This part is the hidden ballast of a floor lamp. It also anchors the lamp's post. Heights are from the floor; x and y are from the base's centre.

- Mass 2.8 to 3.6 kg.
- A thin stepped cover rests on its top, with its underside at 35.1 mm. Room inside the cover: 201 x 252 mm up to 24 mm, then 177 x 228 mm.
- The post stands on the cover at y = +68 and must be plumb. A 14.29 mm square plug in its foot reaches down to 33 mm and must be kept from turning. The plug is tapped M10 right through its 25 mm length.
- An M10 x 30 bolt with a 20 mm washer, 2 mm thick, and a 0.5 mm spring washer clamps the post from below with 4,000 N. It must be reachable with the lamp assembled.
- Four felt pads, 9.5 mm across and 2 mm thick, go under the corners at x = ±93, y = ±118.5.
- Dry rooms, damp-mopped floors. 10,000 a year.

The mass has to fit under a low cover at little cost, so I choose grey iron, sand cast and painted. Filled solid, the space would hold over 10 kg. I hollow it from below to 6 mm walls, which gives 442 cm³, or 3.2 kg.

The outside follows the cover's two steps, 2 to 3 mm clear of its sides and ledge, so only the top carries it. Draft is 2 degrees and fillets are 3 mm. The ledge is 8 mm thick, to feed the corners as they freeze. The hollow's corners have a 10 mm radius, which leaves a land just wide enough for each pad.

Top, rim and bolt seat are machined, so that the post stands plumb. A 14.5 mm square pocket, 3 mm deep and relieved at its corners, keys the plug. The bolt's seat is 24 mm across at 28 mm height. From there the bolt reaches 22.5 mm into the plug, and its head stays 19 mm above the floor.

The part in CadQuery (millimetres):

```python
"""Weight."""

import cadquery as cq

BASE_W, BASE_L, BASE_H = 203, 254, 36
STEP_H = 25
STEP_IN = 12
COVER_T = 0.91
FELT_T = 2
WEIGHT_IN, WEIGHT_WALL, WEIGHT_DRAFT, WEIGHT_R, STOCK = 3, 6, 2, 3, 2.5
HOLLOW_CORNER = 10  # leaves a land for the felt at each corner
LEDGE_Z, LEDGE_T = STEP_H - WEIGHT_IN, 8  # thicker than the walls, to feed the corners as they freeze
WEIGHT_Z, WEIGHT_TOP = FELT_T, BASE_H - COVER_T
BOSS_D, BOSS_Z, SEAT_D, SEAT_Z = 36, 26, 24, 28  # seat of the washer, open from below
BOLT_HOLE = 11
POST_Y = 68
KEY_HOLE, KEY_DEPTH, KEY_RELIEF, KEY_RELIEF_AT = 14.5, 3, 4.763, 5.6


def drafted_step(inset, top, corner):
    """One drafted step, from the stock under the rim up to top."""
    outline = cq.Sketch().rect(BASE_W - 2 * inset, BASE_L - 2 * inset).vertices().fillet(corner)
    return (
        cq.Workplane("XY", origin=(0, 0, WEIGHT_Z - STOCK))
        .placeSketch(outline)
        .extrude(top - WEIGHT_Z + STOCK, taper=WEIGHT_DRAFT)
    )


def drafted_block(wall, height, ledge_z=LEDGE_Z, corner=2 * WEIGHT_R):
    """The weight's two drafted steps, drawn in by wall: its outside, or its hollow."""
    inset = WEIGHT_IN + wall
    return (
        drafted_step(inset, ledge_z, corner)
        .union(drafted_step(inset + STEP_IN, height, corner))
        .faces("|Z")
        .faces("not <Z")
        .edges()
        .fillet(WEIGHT_R)
    )


def weight_casting():
    """With stock on the top and the rim."""
    ceiling = WEIGHT_TOP - WEIGHT_WALL
    boss = cq.Solid.makeCone(
        BOSS_D / 2, BOSS_D / 2 + WEIGHT_R, ceiling - BOSS_Z, pnt=cq.Vector(0, POST_Y, BOSS_Z)
    )
    return (
        drafted_block(0, WEIGHT_TOP + STOCK)
        .cut(drafted_block(WEIGHT_WALL, ceiling, LEDGE_Z - LEDGE_T, HOLLOW_CORNER))
        .union(cq.Workplane(obj=boss))
        .edges(cq.selectors.NearestToPointSelector((0, POST_Y, ceiling)))
        .fillet(WEIGHT_R)
    )


machined = cq.Workplane("XY", origin=(0, 0, WEIGHT_Z)).box(
    BASE_W, BASE_L, WEIGHT_TOP - WEIGHT_Z, centered=(True, True, False)
)
seat = cq.Workplane("XY", origin=(0, POST_Y, WEIGHT_Z)).circle(SEAT_D / 2).extrude(SEAT_Z - WEIGHT_Z)
bolt_hole = cq.Workplane("XY", origin=(0, POST_Y, 0)).circle(BOLT_HOLE / 2).extrude(BASE_H)

# Square pocket for the post plug, with relieved corners
key = (
    cq.Workplane("XY", origin=(0, POST_Y, WEIGHT_TOP))
    .rect(KEY_HOLE, KEY_HOLE)
    .extrude(-KEY_DEPTH)
    .rarray(2 * KEY_RELIEF_AT, 2 * KEY_RELIEF_AT, 2, 2)
    .circle(KEY_RELIEF / 2)
    .extrude(-KEY_DEPTH)
)

result = weight_casting().intersect(machined).cut(seat).cut(bolt_hole).cut(key)
```
